This is the floor of a balancing robot's body. It joins the body to the wheel unit below and carries the three motor drivers. Two a year.

Radii are from the body's axis. The wheels lie at 0, 120 and 240°.

- Below: six spacers 16 mm across, at radius 102, 40° to each side of every wheel. Each has a 9.9 mm pilot, 1.5 mm high, and an M6 stud. They stand true to 0.2 mm.
- Above: three 16 mm posts at radius 104, at 60, 180 and 300°, with M8 studs and nuts beneath.
- Drivers, 44 mm radially by 62: centred at radius 89 over each wheel, with M3 screws 36 mm to either side.
- Shell lugs: M3 at radius 109, 27 and 93° on from each wheel.
- The motors' leads rise through the middle.
- The shell's inside is at radius 136.
- Worst load: 500 N down on one post.

Everything that this deck carries sits in a ring, so it is one: 232 mm outside, with a 124 mm opening for the leads. The drivers' inner edge is at radius 67, 5 mm outside the opening; the lugs' screws have 7 mm to the rim.

The post's load falls midway between two spacers 70 mm apart. As a beam, that is 500 × 70 / 4 = 8,750 N mm on a section 54 mm wide less the 8.4 mm hole. In 6 mm plate it gives 32 MPa, so 6061 at that thickness has plenty in hand and also gives the M3 screws two diameters of thread.

The outline is laser-cut, which needs no tool at two a year. The holes are drilled and tapped from below on a CNC mill, which needs no jig. In the same clamping, six recesses, 10.4 mm across and 2 mm deep, are milled in the underside. They give each pilot 0.25 mm a side. The spacers' error takes 0.2 mm of that, so each recess must lie within 0.05 mm of its true place, which such a mill holds.

The model, in FreeCAD:

```python
"""Lower deck."""

import FreeCAD as App
import Part
from FreeCAD import Vector

CLEAR = {6: 6.6, 8: 8.4}
Z = Vector(0, 0, 1)


def spaced(count, first=0):
    return [first + 360 * k / count for k in range(count)]


def circle_of(r, angles, y=0):
    return [App.Rotation(Z, a).multVec(Vector(r, y, 0)) for a in angles]


THIRDS, BETWEEN = spaced(3), spaced(3, 60)
PLATE_T = 6
DECK_R = 116
DECK_HOLE_R = 62
POST_R = 104
MOUNTS = circle_of(102, [a + b for a in THIRDS for b in (-40, 40)])
DECK_RECESS = 10.4
RECESS_DEPTH = 2
RECESS_CHAMFER = 0.3
POSTS = circle_of(POST_R, BETWEEN)
DRIVER_R = 89
DRIVER_FEET = [p for y in (-36, 36) for p in circle_of(DRIVER_R, THIRDS, y)]
SKIRT_BOLTS = circle_of(109, [a + b for a in THIRDS for b in (27, 93)])


def through(places, d):
    return [Part.makeCylinder(d / 2, PLATE_T + 2, p - Z * (PLATE_T + 1)) for p in places]


def recessed(places, d, depth):
    """A pilot's seat; the chamfer at its mouth clears the radius at the pilot's root."""
    r, c = d / 2, RECESS_CHAMFER
    cutters = []
    for p in places:
        cutters.append(Part.makeCylinder(r, depth + 1, p - Z * (PLATE_T + 1)))
        cutters.append(Part.makeCone(r + 2 * c, r - c, 3 * c, p - Z * (PLATE_T + c)))
    return cutters


deck = Part.makeCylinder(DECK_R, PLATE_T, Vector(0, 0, -PLATE_T))
deck = deck.cut(Part.makeCylinder(DECK_HOLE_R, PLATE_T + 2, Vector(0, 0, -PLATE_T - 1)))

deck = deck.cut(through(MOUNTS, CLEAR[6]) + through(POSTS, CLEAR[8]) + through(DRIVER_FEET + SKIRT_BOLTS, 3))
for cutter in recessed(MOUNTS, DECK_RECESS, RECESS_DEPTH):
    deck = deck.cut(cutter)

result = deck
Part.show(result)
```
